Behind this closure lie the screws that hold a robot's arm to its shaft. It must keep hose water out, yet come off for service after years in place. The hub's end face is 106 mm across, with an 88 mm bore 9 mm deep. On the axis, 10 mm below the end face, an M16 thread begins and runs 20 mm deep; its screw comes with a sealing washer 24 mm across. Apart from that screw's clamping there is no load. The maker fits 1200 a year.

A round closure with one central screw is a lathe job, so I turn it from 6061-T6 bar and paint it. The 87.95 mm spigot enters the bore by 8 mm. That stops 2 mm short of the threaded post, so the rim seats first.

A groove 3.4 mm wide, with a floor at 84.1 mm, holds a 2.5 mm O-ring. The radial gap of 1.95 mm squeezes the cord by 22 %. The screw passes a 17.5 mm hole, and its own washer seals there.

An O-ring that has sat for years sticks. The 104 mm rim is therefore stepped back to 95 mm over its last 1.5 mm, which leaves a slot for a lever. The outer edge is coned from 104 to 84 mm.

The model, in FreeCAD:

```python
"""Hub cap. The hub's end face lies at z = -52, and z runs into the hub."""

import FreeCAD as App
import Part
from FreeCAD import Vector

CLEAR = {3: 3.4, 4: 4.5, 5: 5.5, 6: 6.6, 8: 9, 10: 11, 16: 17.5}
LEAD = 0.5  # lead-in on shafts and bores
GROOVE_DEPTH = 1.95
HUB_END = -52

bore = CLEAR[16] / 2
spigot = 87.95 / 2
groove = 88 / 2 - GROOVE_DEPTH

# half section as (r, z), anticlockwise, its square outside corners chamfered
HUB_CAP = [
    (bore + LEAD, -60),
    (84 / 2, -60),
    (104 / 2, -56),
    (104 / 2, HUB_END - 1.5 - LEAD),
    (104 / 2 - LEAD, HUB_END - 1.5),
    (95 / 2, HUB_END - 1.5),  # the step under its rim is for prying it out
    (95 / 2, HUB_END - LEAD),
    (95 / 2 - LEAD, HUB_END),
    (spigot, HUB_END),
    (spigot, -49.7),
    (groove, -49.7),
    (groove, -46.3),
    (spigot, -46.3),
    (spigot, -44 - LEAD),
    (spigot - LEAD, -44),
    (bore + LEAD, -44),
    (bore, -44 - LEAD),
    (bore, -60 + LEAD),
]


def profile(points):
    corners = [Vector(r, 0, z) for r, z in points]
    return Part.Face(Part.makePolygon(corners + corners[:1]))


result = profile(HUB_CAP).revolve(Vector(0, 0, 0), Vector(0, 0, 1), 360)
Part.show(result)
```
